Please design the body of our reagent dispenser's outlet valve, a cartridge that a 13 mm socket unscrews whole. Distances run outwards from its inner end, which lands on the port's floor.

- Port: 11 mm across, 9.5 mm deep, threaded 12 x 1 over its outer 8 mm. An O-ring, 7.5 x 1.5, seals on the floor.
- Inside: a ceramic seat, 6.0 mm across, from 0 to 3 mm. A 4.76 mm ball, centred at 3.78 mm, opens by 1.2 mm. A spring 3.6 mm across reaches from 5.6 to 14.6 mm.
- Tube, 6 x 4 mm, starts at 21.5 mm. A nut, thread 10 x 1, squeezes it on, from 14.5 to 29.5 mm.
- An arm leaves a channel 16.4 mm wide around it all.

Pressure reaches 2 bar. Water, ethanol, bleach and hydrochloric acid, up to concentrated; steam at 121 °C. 20,000 a year.

Seat, ball, spring, seal and tube all meet in this one piece, and the dose runs through it. ETFE bears the reagents and steam and, unlike PTFE, can be injection moulded with its threads.

The nose is 7.5 mm across and 1.25 mm long, so the O-ring is squeezed by a sixth when the nose lands. The 13 mm hexagon starts at 10.5 mm and stays 1 mm off the block, so it cannot stop the nose from landing.

The seat is pressed into a 5.9 mm pocket. Round the ball the room is about 5.5 mm wide, which leaves more area than a 2.5 mm passage. A 4 mm pocket centres the spring's far end.

An 8 mm spigot carries the tube: a 4.02 mm stem steadies it, and a 4.4 mm barb grips and seals. The mould's splits form the threads, hexagon and stem only, so no seam crosses barb or O-ring.

The part in CadQuery (millimetres):

```python
"""Outlet body."""

from math import cos, radians, sin, sqrt, tan
import cadquery as cq

GRIP = 0.1  # interference of the press fits
PORT_THREAD = (12, 1)
NUT_THREAD = (10, 1)
SMALL_O_RING = (7.5, 1.5)
PORT_D = 11
BALL_D = 4.76
SEAT_D = 6
SEAT_H = 3
SEAT_MOUTH = 4.6
SEAT_ANGLE = radians(30)
BALL_H = SEAT_H - SEAT_MOUTH / 2 / tan(SEAT_ANGLE) + BALL_D / 2 / sin(SEAT_ANGLE)
GLAND_H, NOSE_L, HEX_FROM, HEX_TO, HEX_AF, NUT_THREAD_L = 1.25, 3.5, 10.5, 14.5, 13, 7
VALVE_ROOM_D = 5.2
VALVE_BORE = 2.2
SPIGOT_L = 8
SPRING_D = 3.6
SPRING_WIRE = 0.3
SPRING_L = 9
SPRING_FROM = BALL_H + sqrt(BALL_D**2 - (SPRING_D - 2 * SPRING_WIRE) ** 2) / 2
TUBE_BORE = 4
TUBE_BARB, TUBE_BARB_L, TUBE_STEM = 4.4, 2.8, 4.02


def hexagon(across, height, start=0):
    """A hexagonal prism with blunted corners."""
    prism = cq.Workplane("XY", origin=(0, 0, start)).polygon(6, across / cos(radians(30))).extrude(height)
    return prism.intersect(cq.Workplane("XY", origin=(0, 0, start)).circle(0.54 * across).extrude(height))


def barbed(root, length):
    """The outline of a spigot for the tube: a stem that only steadies it, and the barb that grips and seals."""
    stem, end = TUBE_STEM / 2, root + length
    return (stem, root), (stem, end - TUBE_BARB_L - 0.2), (TUBE_BARB / 2, end - TUBE_BARB_L), (TUBE_BORE / 2 - 0.1, end)


nut_thread_l = NUT_THREAD_L
seat_depth = SEAT_H
room_l = SPRING_FROM + SPRING_L
pocket_l = 1.2

r, nose, pilot, shoulder = PORT_THREAD[0] / 2, SMALL_O_RING[0] / 2, PORT_D / 2 - 0.2, HEX_TO + nut_thread_l
body = (
    cq.Workplane("XZ")
    .polyline([(0, 0), (nose - 0.1, 0), (nose, GLAND_H), (pilot, GLAND_H), (pilot, NOSE_L - 0.5), (r, NOSE_L), (r, HEX_FROM),
               *barbed(HEX_FROM, shoulder - HEX_FROM + SPIGOT_L), (0, shoulder + SPIGOT_L)])
    .close()
    .revolve(360, (0, 0, 0), (0, 1, 0))
    .union(hexagon(HEX_AF, HEX_TO - HEX_FROM, start=HEX_FROM))
    .union(cq.Workplane("XY", origin=(0, 0, HEX_TO)).circle(NUT_THREAD[0] / 2).extrude(nut_thread_l))
    .cut(cq.Workplane("XY").circle((SEAT_D - GRIP) / 2).extrude(seat_depth))
    .cut(cq.Workplane(obj=cq.Solid.makeCone(VALVE_ROOM_D / 2 + 0.2, VALVE_ROOM_D / 2, room_l - pocket_l)))
    .cut(cq.Workplane("XY").circle(SPRING_D / 2 + 0.2).extrude(room_l))
    .cut(cq.Workplane(obj=cq.Solid.makeCone(VALVE_BORE / 2 + 0.3, VALVE_BORE / 2, shoulder + SPIGOT_L)))
)

result = body
```
